Ten-key front of a hand-held remote. Datum: middle of the remote's underside, x along it, z up; mm.
- The shell's roof spans z 12 to 13.5; inside it is 23.8 wide. Its openings are 6.7 long in x: 14.4 wide at (38.5, 0), and 9.9 wide at (27.5, ±6.5) and (-9.5, ±6.5). One more is 23.4 square with 8.2 corners, at (10.5, 0).
- The board's top is at z 7.4. Its ten switches are 1.5 high: one under the middle of each small opening, and five under the square one, at its centre and 8 mm out along x and y.
- Screw bosses begin at x 43.6.
- Keys stand proud enough to find by touch, and one press works one switch.
- Wet hands; damp must not get in easily.
- 30,000 a year.

Separate keys would be six loose parts with gaps for water. One silicone moulding makes all of them, joined by a mat 1 mm thick that lies against the roof from inside to cover the gaps.

The mat is 23.6 mm wide. Beside a square opening of 23.4 mm it would lap the roof by only 0.1 mm, and beside paired ones of 9.9 mm by 0.35 mm, and its 0.1 mm of play in the shell can use up the first. So the pad is 21 mm square and the four paired keys are 8.1 mm wide. The shell's designer is asked to narrow their openings to suit before either mould is cut: the square one to 21.4 mm, with the same corners, and the paired ones to 8.5 mm. The mat then laps the roof by 1.1 mm beside the pad and 1.05 mm beside the paired keys, and its play leaves at least 0.95 mm.

The keys have 0.2 mm of play in their openings and stand 1 mm proud. Under the mat a pip 2.4 mm across hangs over each switch and ends 0.4 mm above it, so no switch is pressed at rest.

Four narrow feet reach down to the board. They hold the mat up against the roof, so that it bends mainly where a finger presses.

The square opening has one large pad for five switches. A groove 0.8 mm wide and 1.2 mm deep rings its 11.5 mm centre key, so a thumb can tell the centre from the four directions. The mat ends at x 43.3, just short of the screw bosses.

CAD program (FreeCAD, mm):

```python
"""Keypad."""

import math

import FreeCAD as App
import Part
from FreeCAD import Vector

THIN = 1.5
RIB = 1.2
DRAFT = 1
REMOTE_W = 27
REMOTE_H = 13.5
REMOTE_BOARD_Z = 6.4
REMOTE_BOARD_T = 1
PAD_KEY_X, PAD_KEY, CENTRE_KEY, KEY_PROUD = 10.5, 21, 11.5, 1
KEYS = [(38.5, 0, 14), *((x, y, 8.1) for x in (27.5, -9.5) for y in (6.5, -6.5))]  # x, y, width; the mat laps the roof by 1 mm beside them
KEY_L, ARROW_R = 6.3, 8
KEY_SWITCH_H = 1.5


def polar(r, angle):
    return r * math.cos(math.radians(angle)), r * math.sin(math.radians(angle))


def lean(height, angle=DRAFT):
    return abs(height) * math.tan(math.radians(angle))


KEY_SWITCHES = [key[:2] for key in KEYS] + [(PAD_KEY_X + x, y) for x, y in [(0, 0), *(polar(ARROW_R, 90 * k) for k in range(4))]]


def rounded_block(x, y, length, width, r, z0, z1):
    """A block centred on x, y, with its upright edges rounded."""
    block = Part.makeBox(length, width, z1 - z0, Vector(x - length / 2, y - width / 2, z0))
    upright = [e for e in block.Edges if abs(e.Vertexes[0].Z - e.Vertexes[1].Z) > 0.01]
    return block.makeFillet(r, upright)


def rect_wire(x, y, length, width, z):
    x0, x1, y0, y1 = x - length / 2, x + length / 2, y - width / 2, y + width / 2
    return Part.makePolygon([Vector(x0, y0, z), Vector(x1, y0, z), Vector(x1, y1, z), Vector(x0, y1, z), Vector(x0, y0, z)])


def foot(x, y, length, width, z0, z1):
    """A rectangular foot from z0 to z1; it narrows toward z1 by the draft."""
    inset = 2 * lean(z1 - z0)
    return Part.makeLoft([rect_wire(x, y, length, width, z0), rect_wire(x, y, length - inset, width - inset, z1)], True, True)


REMOTE_BOARD_TOP = REMOTE_BOARD_Z + REMOTE_BOARD_T
REMOTE_ROOF = REMOTE_H - THIN

mat, top = REMOTE_ROOF - 1, REMOTE_H + KEY_PROUD
tail, nose, half = KEYS[-1][0] - 5.5, KEYS[0][0] + 4.8, REMOTE_W / 2 - THIN - 0.2

keypad = rounded_block((tail + nose) / 2, 0, nose - tail, 2 * half, 2, mat, REMOTE_ROOF)
keys = [rounded_block(x, y, KEY_L, width, 2.5, REMOTE_ROOF, top) for x, y, width in KEYS]
keys.append(rounded_block(PAD_KEY_X, 0, PAD_KEY, PAD_KEY, 8, REMOTE_ROOF, top))
keypad = keypad.multiFuse(keys).removeSplitter()
keypad = keypad.makeFillet(0.6, [e for e in keypad.Edges if e.CenterOfMass.z > top - 0.01])

outer, inner = [
    rounded_block(PAD_KEY_X, 0, CENTRE_KEY + gap, CENTRE_KEY + gap, 4 + gap / 2, top - 1.2, top)
    for gap in (1.6, 0)
]
keypad = keypad.cut(outer.cut(inner))

# Feet on the board, and a pip over each switch
feet = [foot(x, 0, RIB, 18, mat, REMOTE_BOARD_TOP) for x in (tail + 1, -4, 23, 33)]
pip_z = REMOTE_BOARD_TOP + KEY_SWITCH_H + 0.4
pips = [
    Part.makeCone(2.4 / 2, 2.4 / 2 + lean(mat - pip_z), mat - pip_z, Vector(x, y, pip_z))
    for x, y in KEY_SWITCHES
]
keypad = keypad.multiFuse(feet + pips).removeSplitter()

result = keypad
Part.show(result)
```
